One side of a robot's fixed lift column, 440 mm wide, is closed by this upright post between a floor plate and a top plate 539 mm apart; 200 are needed a year, and the post on the other side can use the same section. It stands on the front of a back plate, flush with the plate's side edge, and ends 89.5 mm in front of it, where a folded cover wraps its outer corner with an inside radius of 1.5 mm, while a slider runs up and down 47 mm inside its outer face. The forces of the lift's rails and screw go into the back plate and not into this post, but a grease gun must reach through it twice a year, 302 mm above the floor plate and 48.5 mm in front of the back plate, behind an access plate of 66 x 72 mm.

An L does both jobs: its foot is screwed to the back plate and its web is the column's side wall, so no separate side panel is needed. The section is constant, so it is extruded in 6063-T6, sawn to length and milled where it mates. Cut from a 40 x 89.5 mm bar, almost half of the metal would become chips, and the opposite post shares the die.

The foot is 40 mm wide, which leaves 7 mm to the slider. It is 24 mm deep, so that five M6 screws from behind get 14.5 mm of thread in blind holes. The web is 14 mm thick and takes M5 threads in both ends for the floor and top plates, and M4 threads for the cover.

A 1.5 mm chamfer on the outer front corner clears the inside of the cover's bend. The grease gun goes through a window of 44 x 34 mm. The access plate's two M4 threads lie above and below it, 48 mm apart.

The model, in FreeCAD:

```python
"""Fixed near post, drawn where it stands in the column: x = 0 is the rear face of the 12 mm back plate and the front lies toward -x,
y = 0 is the column's middle, and z = 0 is the top of the floor plate."""

import math
import FreeCAD as App
import Part
from FreeCAD import Vector

COLUMN_HALF, COLUMN_H = 220, 539  # height between floor plate and top plate
BACK_T, WEB_T = 12, 14
WEB_IN, WEB_MID = COLUMN_HALF - WEB_T, COLUMN_HALF - WEB_T / 2
POST_SCREW_Y = 197.5
SHEET = 1.5
POST_FILLET = 2
FIXED_D = 101.5
FIXED_FLOOR = 10
FIXED_TOP = 12
FIXED_FOOT = (-36, 180)  # inner corner of a post's foot
FIXED_ACCESS = (-60.5, 302)
FIXED_ACCESS_PITCH = 48
PITCH = {4: 0.7, 5: 0.8, 6: 1}
X, Y, Z = Vector(1, 0, 0), Vector(0, 1, 0), Vector(0, 0, 1)
SIDES = (-1, 1)


class Screws:
    """Like screws that enter at points along way; heads lie sink deep, and the thread begins grip behind the entry."""

    def __init__(self, d, length, way, points, grip=0, sink=0):
        self.d = d
        self.length = length
        self.way = way
        self.points = [Vector(*p) for p in points]
        self.grip = grip
        self.sink = sink


FIXED_RIM = [(-87, -WEB_MID), (-43, -WEB_MID)]
FIXED_TOP_SCREWS = Screws(5, 16, Z * -1, [(x, y, COLUMN_H + FIXED_TOP) for x, y in FIXED_RIM], FIXED_TOP, 5.5)
FIXED_POST_SCREWS = Screws(6, 20, X * -1, [(0, -POST_SCREW_Y, 528 - 125 * k) for k in range(5)], BACK_T, 6.5)
COVER_SIDE_SCREWS = Screws(4, 8, Y, [(-94.5, -COLUMN_HALF - SHEET, z) for z in (259, 527)], SHEET)
COVER_FRONT_SCREWS = Screws(4, 8, X, [(-FIXED_D - SHEET, -WEB_MID, z) for z in (92, 182)], SHEET)
FIXED_ACCESS_SCREWS = Screws(4, 8, Y, [(FIXED_ACCESS[0], -COLUMN_HALF - SHEET, FIXED_ACCESS[1] + side * FIXED_ACCESS_PITCH / 2)
                                       for side in SIDES], SHEET)
FIXED_FLOOR_SCREWS = Screws(5, 12, Z, [(x, y, -FIXED_FLOOR) for x, y in FIXED_RIM], FIXED_FLOOR, 5.5)


def tap(screws):
    """Blind tapped holes: the thread past the screw's tip and the core hole past the thread."""
    r, pitch = screws.d / 2, PITCH[screws.d]
    end = screws.sink + screws.length + 1.5 * pitch
    holes = []
    for point in screws.points:
        start = point + screws.way * screws.grip
        holes.append(Part.makeCylinder(r, end - screws.grip, start, screws.way))
        holes.append(Part.makeCylinder(r - pitch / 2, end + 2 * pitch - screws.grip, start, screws.way))
    return holes


def post_section():
    """An L: the web is the column's side, the foot lies on the back plate."""
    foot_x, foot_y = FIXED_FOOT[0], -FIXED_FOOT[1]
    r = POST_FILLET
    arc_start = Vector(foot_x, -WEB_IN + r, 0)
    arc_end = Vector(foot_x - r, -WEB_IN, 0)
    arc_mid = Vector(foot_x - r + r * math.sqrt(0.5), -WEB_IN + r - r * math.sqrt(0.5), 0)
    outline = Part.makePolygon([
        arc_end,
        Vector(-FIXED_D, -WEB_IN, 0),
        Vector(-FIXED_D, -COLUMN_HALF + SHEET, 0),  # clears the cover's bend
        Vector(-FIXED_D + SHEET, -COLUMN_HALF, 0),
        Vector(-BACK_T, -COLUMN_HALF, 0),
        Vector(-BACK_T, foot_y, 0),
        Vector(foot_x, foot_y, 0),
        arc_start,
    ])
    corner = Part.Arc(arc_start, arc_mid, arc_end).toShape()
    return Part.Face(Part.Wire([*outline.Edges, corner]))


part = post_section().extrude(Vector(0, 0, COLUMN_H))

access = Part.makeBox(44, WEB_T, 34, Vector(FIXED_ACCESS[0] - 22, -COLUMN_HALF, FIXED_ACCESS[1] - 17))
access = access.makeFillet(6, [e for e in access.Edges if e.BoundBox.YLength > 1])
part = part.cut(access)  # for the grease gun

for screws in (FIXED_POST_SCREWS, FIXED_TOP_SCREWS, FIXED_FLOOR_SCREWS, COVER_SIDE_SCREWS, COVER_FRONT_SCREWS, FIXED_ACCESS_SCREWS):
    for hole in tap(screws):
        part = part.cut(hole)

result = part.removeSplitter()
Part.show(result)
```
